This piece widens the end of a robot's forearm tube to the flange of its wrist. Distances are from the tube's end face, forward positive.

- Tube: steel, 70 mm outside. Its last 8 mm are a 60 mm pilot. The end face has six M6 threads on a 49 mm circle, and between them two opposite 6 mm dowels that stand 12 mm proud.
- Wrist side: a 124 mm flange face at 48 mm, with a 64 mm spigot reaching 4 mm back from it, and four M8 screws on a 102 mm circle, put in from the tube's side.
- A 28 mm shaft turns through the middle.
- Peak torque is 150 N m. Oiled M6 screws alone may hold only 104.
- It hangs far out on the arm, so keep it light.
- 24 a year.

Everything here is round about one axis, so I turn it from 6061 aluminium bar; at 24 a year a casting pattern would save little.

A 12 mm floor lies against the tube's end, and a 60 mm recess behind it centres on the pilot. The rim stops 0.3 mm short of the tube's shoulder, so that the screws clamp on the end face and nowhere else. The floor is as thick as the dowels stand proud. If friction fails, each dowel carries 150 / 0.049 = 3.1 kN and presses on its hole with 3100 / (6 x 12) = 43 MPa, far below the alloy's 240.

Ahead of the floor the inside opens to 64 mm. That takes the spigot, saves weight, and gives a key room at the M6 heads. A 34 mm hole clears the shaft by 3 mm all round. Outside, the cone grows from 70 to 124 mm. The M8 heads sink into it in 15 mm counterbores, with 14 mm of metal left under them.

CAD program (build123d, mm):

```python
"""Wrist cone. The tube's end face lies at z = 564, and +z points forward."""

import math
from collections import namedtuple
from build123d import *

LEAD_IN = 0.5
Holes = namedtuple("Holes", "side at spots d depth kind sink fine turn lead", defaults=("through", None, None, 0, 0))  # sink: counterbore (d, depth); fine: pitch; turn: about z; lead: chamfer


def circle_of(d, count, first=0.0, centre=(0, 0)):
    turns = [math.radians(first + 360 * k / count) for k in range(count)]
    return [(centre[0] + d / 2 * math.cos(t), centre[1] + d / 2 * math.sin(t)) for t in turns]


def both_sides(half):
    """An outline from its upper half, mirrored about the first axis."""
    return half + [(p[0], -p[1], *p[2:]) for p in half[::-1] if p[1]]


def span(profile):
    return min(p[1] for p in profile), max(p[1] for p in profile)


PITCH = {3: 0.5, 4: 0.7, 5: 0.8, 6: 1, 8: 1.25, 10: 1.5, 12: 1.75, 16: 2, 20: 2.5, 22: 1}
KEY_SEAT_CORNER = 1.6
TUBE_SHOULDER = 556
TUBE_END = 564
WHEEL_4_CIRCLE, CONE_CIRCLE = 50, 49
TUBE_HOLES = [Holes("-z", 124, circle_of(WHEEL_4_CIRCLE, 6), 5, 12, "tapped"), Holes("+z", TUBE_END, circle_of(CONE_CIRCLE, 6), 6, 15, "tapped")]
TUBE_DOWEL, TUBE_DOWEL_SUNK, TUBE_DOWEL_GRIP = (6, 24), 12, 0.02
TUBE_DOWEL_TURN, TUBE_DOWEL_LEAD = 30, 0.3
TUBE_DOWEL_HOLES = [Holes(end.side, end.at, circle_of(d, 2, TUBE_DOWEL_TURN), TUBE_DOWEL[0] - TUBE_DOWEL_GRIP, TUBE_DOWEL_SUNK + 1, "reamed in a jig",
                          lead=TUBE_DOWEL_LEAD) for end, d in zip(TUBE_HOLES, (WHEEL_4_CIRCLE, CONE_CIRCLE))]
CONE_END = 612
CONE_RIM = TUBE_SHOULDER + 0.3  # the cone seats on the tube's end, under its screws; its rim stays clear of the shoulder
CONE = [(35, CONE_RIM), (37, 566), (62, 600), (62, CONE_END), (32, CONE_END), (32, 576), (17, 576), (17, TUBE_END), (30, TUBE_END), (30, CONE_RIM)]
WRIST_BOLTS = circle_of(102, 4, 45)
CONE_HOLES = [Holes("+z", 576, TUBE_HOLES[1].spots, 6.6, 12), Holes("-z", 574, WRIST_BOLTS, 9, 38, sink=(15, 24))]
CONE_DOWEL_HOLES = TUBE_DOWEL_HOLES[1]._replace(side="-z", d=TUBE_DOWEL[0], depth=CONE_HOLES[0].depth, kind="reamed through")
ADD = Mode.ADD
CUT = Mode.SUBTRACT
WAY = {"x": Vector(1, 0, 0), "y": Vector(0, 1, 0), "z": Vector(0, 0, 1)}


def facing(side):
    return WAY[side[1]] * (1 if side[0] == "+" else -1)


def level(axis, at):
    return {"x": Plane.YZ.offset(at), "y": Plane.XZ.offset(-at), "z": Plane.XY.offset(at)}[axis]


def point(axis, at, spot=(0, 0)):
    u, v = spot
    return Vector({"x": (at, u, v), "y": (u, at, v), "z": (u, v, at)}[axis])


def mouth(side, at, spot=(0, 0)):
    """A place on a face, with its z pointing out of the face."""
    return Plane(point(side[1], at, spot), WAY["y" if side[1] == "x" else "x"], facing(side)).location


def outline(points, inset=0.0):
    """A polygon with rounded corners, drawn in by inset."""
    spots = [Vector(p[0], p[1]) for p in points]
    hand = math.copysign(1, sum(a.cross(b).Z for a, b in zip(spots, spots[1:] + spots[:1])))
    bends = []
    for k, here in enumerate(spots):
        come, go = (here - spots[k - 1]).normalized(), (spots[(k + 1) % len(spots)] - here).normalized()
        turn = math.atan2(come.cross(go).Z, come.dot(go))
        tip = here + WAY["z"].cross(come + go) * (hand * inset / (1 + come.dot(go)))
        if len(points[k]) > 2:
            r = max(points[k][2] - inset * hand * math.copysign(1, turn), 0.5)
            leg = r * math.tan(abs(turn) / 2)
            bends.append([tip - come * leg, tip + (go - come).normalized() * (r / math.cos(turn / 2) - r), tip + go * leg])
        else:
            bends.append([tip])
    with BuildSketch(mode=Mode.PRIVATE) as sketch:
        with BuildLine():
            for bend, after in zip(bends, bends[1:] + bends[:1]):
                if len(bend) > 1:
                    ThreePointArc(*bend)
                Line(bend[-1], after[0])
        make_face()
    return sketch.sketch.face()


def prism(shape, axis, start, end, mode=ADD):
    """Extrudes a sketch or an outline between two levels."""
    face = outline(shape) if isinstance(shape, list) else shape
    extrude(level(axis, min(start, end)) * face, abs(end - start), dir=WAY[axis], mode=mode)


def turned(profile, axis="z", spot=(0, 0), mode=ADD):
    across = WAY["y" if axis == "x" else "x"]
    plane = Plane(point(axis, 0, spot), across, across.cross(WAY[axis]))
    revolve(plane * outline(profile), Axis(plane.origin, WAY[axis]), mode=mode)


def eased(profile, size=LEAD_IN):
    """A turned profile with a lead-in chamfer on each square outer corner."""
    hand = sum(a[0] * b[1] - a[1] * b[0] for a, b in zip(profile, profile[1:] + profile[:1]))
    out = []
    for before, here, after in zip(profile[-1:] + profile, profile, profile[1:] + profile[:1]):
        come, go = Vector(here) - Vector(before), Vector(after) - Vector(here)
        if here[0] and come.cross(go).Z * hand > 0 and abs(come.dot(go)) < 1e-6 and min(come.length, go.length) > 2.6 * size:
            out += [tuple(Vector(here) + step.normalized() * size)[:2] for step in (-come, go)]
        else:
            out.append(here)
    return out


def pitch(holes):
    return holes.fine or PITCH.get(holes.d, 0)


def drilled_depth(holes):
    """How deep the drill's full diameter goes."""
    return holes.depth + {"tapped": 3 * pitch(holes), "reamed": 1.5}.get(holes.kind, 0)


def drill_size(holes):
    return round({"t": holes.d - pitch(holes), "r": round(holes.d, 1) - 0.25, "d": holes.d}[holes.kind[0]], 2) if holes.kind != "through" else holes.d


def sink_tool(profile, places):
    tool = Solid.revolve(Plane.XZ * outline(profile), 360, Axis.Z)
    add([place * tool for place in places], mode=CUT)


def mouths(holes):
    """Where the heads of the screws in these holes bear."""
    return [Rot(0, 0, holes.turn) * mouth(holes.side, holes.at, spot) * Pos(0, 0, -holes.sink[1] if holes.sink else 0) for spot in holes.spots]


def drill(*patterns):
    for holes in patterns:
        r, core, deep = holes.d / 2, drill_size(holes) / 2, drilled_depth(holes)
        top = [(0, 1), (holes.sink[0] / 2, 1), (holes.sink[0] / 2, -holes.sink[1]), (r, -holes.sink[1])] if holes.sink else [(0, 0), (r, 0)]
        if holes.lead:
            top = [(0, 0), (r + holes.lead, 0), (r, -holes.lead)]
        tip = [(core, -holes.depth), (core, -deep), (0, -deep - core * math.tan(math.radians(20)))] if deep > holes.depth else [(0, -deep)]
        if "jig" in holes.kind:  # a twist drill's point, right under the reamed length
            tip = [(0, -deep - 0.3 * holes.d)]
        sink_tool([*top, (r, -holes.depth), *tip], mouths(holes._replace(sink=None)))


def half_tooth(module, teeth, radius, backlash):
    """Half the angle that a 20 degree involute tooth takes at this radius."""
    pressure, pitch_radius = math.radians(20), module * teeth / 2
    here = math.acos(min(1, pitch_radius * math.cos(pressure) / radius))
    return (math.pi * module / 2 - backlash) / (2 * pitch_radius) + math.tan(pressure) - pressure - math.tan(here) + here


def cut_teeth(gear):
    """Spur teeth, the first on +x."""
    m, r = gear.module, gear.module * gear.teeth / 2
    root, tip = r - 1.25 * m, r + 1.05 * m
    base = max(r * math.cos(math.radians(20)), root + 0.2 * m)

    def flank(k, radius, side):
        angle = 2 * math.pi * k / gear.teeth + side * half_tooth(m, gear.teeth, radius, gear.backlash)
        return radius * math.cos(angle), radius * math.sin(angle)

    edges = []
    for k in range(gear.teeth):
        edges += [Edge.make_three_point_arc(*[flank(k, radius, side) for radius in (base, r, tip)]) for side in (-1, 1)]
        floor = [flank(k, base, 1), flank(k, root, 1), flank(k + 1, root, -1), flank(k + 1, base, -1)]
        edges += [Edge.make_line(*ends) for ends in [(flank(k, tip, -1), flank(k, tip, 1)), *zip(floor, floor[1:])]]
    prism(Face(Wire.make_circle(tip + m), [Wire(edges)]), "z", gear.start, gear.end, CUT)


def key_outline(key, at):
    with BuildSketch(mode=Mode.PRIVATE) as sketch:
        with Locations((0, at)):
            if key.form == "A":
                SlotOverall(key.length, key.width, rotation=90)
            else:
                RectangleRounded(key.width, key.length + 2 * KEY_SEAT_CORNER, KEY_SEAT_CORNER)
    return sketch.sketch.face()


def key_seat(key, shaft, at):
    prism(key_outline(key, at), "x", shaft / 2 - key.sunk, shaft / 2 + 1, CUT)


def keyway(key, shaft, start, end):
    prism(both_sides([(0, key.width / 2), (shaft / 2 + key.proud, key.width / 2)]), "z", start, end, CUT)


def turned_piece(profile, *holes, teeth=None, hub_key=None, shaft_keys=()):
    with BuildPart() as piece:
        turned(eased(profile))
        if teeth:
            cut_teeth(teeth)
        if hub_key:
            keyway(hub_key, 2 * min(p[0] for p in profile), *span(profile))
        for seat in shaft_keys:
            key_seat(*seat)
        drill(*holes)
    return piece.part


result = turned_piece(CONE, *CONE_HOLES, CONE_DOWEL_HOLES)
```
